Low-voltage winding for one phase of an air-cooled 75 kVA transformer.

1. It delivers 120 V at 208 A, 60 Hz; the core gives 4 V a turn.
2. Loss of 230 W at most when hot. A fault drives 5.8 kA through it for 2 s. Temperature limit in service: 190 °C.
3. It is wound on a sleeve 98 mm wide and 136 mm deep, touching its sides. At front and rear, spacers 10 mm thick keep an air duct.
4. Insulating blocks, 16 mm wide and 340 mm apart, squeeze its ends at ±32 mm from the centre, at front and rear.
5. A tube with a bore of 154 x 212 mm surrounds it, and at least 9 mm of air must remain all round.
6. A flat lead is joined to its inner end and another to its outer end.
7. Conductor cost matters: 4,500 a year.

At 4 V a turn, 120 V takes 30 turns. With 208 A and so few turns, I wind full-height foil: one turn per layer, 4 V between neighbours, and thin paper is enough.

Aluminium keeps the metal cheap. Foil of 310 x 0.5 mm has 155 mm². With a mean turn of 547 mm, the loss is 208² x 16.4 x 0.045 / 155 = 206 W. In a 2 s fault, 37 A/mm² heats it by about 50 K.

Foil and paper take 0.6 mm a turn, so the build is 18 mm. The inside is 98 x 156 mm, which leaves the front and rear ducts, and the outside is 134 x 192 mm, with 10 mm of air beyond. Inner corners have a 10 mm radius.

The winding is 340 mm high but its foil only 310. Paper overhangs by 15 mm at each end, and aramid edge strips there spread the blocks' squeeze, so no block bears on the thin foil's edges. Varnish binds it all into one solid wall, which carries the squeeze from end to end.

The part in CadQuery (millimetres):

```python
"""Secondary winding."""

import cadquery as cq

LEG = 90
STACK = 120
BOARD_T = 6  # room for wedges between the core and the sleeve, at front and rear
WINDING_H = 340
SLEEVE_T = 2
DUCT = 10
LV_BUILD = 18
BORE_X = LEG / 2 + 2
BORE_Y = STACK / 2 + BOARD_T
LV_X, LV_Y, LV_R = BORE_X + SLEEVE_T, BORE_Y + SLEEVE_T + DUCT, 10  # inside of the secondary
inside = 0
build = LV_BUILD
height = WINDING_H
x = LV_X
y = LV_Y
r = LV_R


def rounded_block(out):
    return (
        cq.Workplane("XY")
        .box(2 * (x + out), 2 * (y + out), height)
        .edges("|Z")
        .fillet(r + out)
    )


tube = rounded_block(inside + build).cut(rounded_block(inside))

result = tube
```
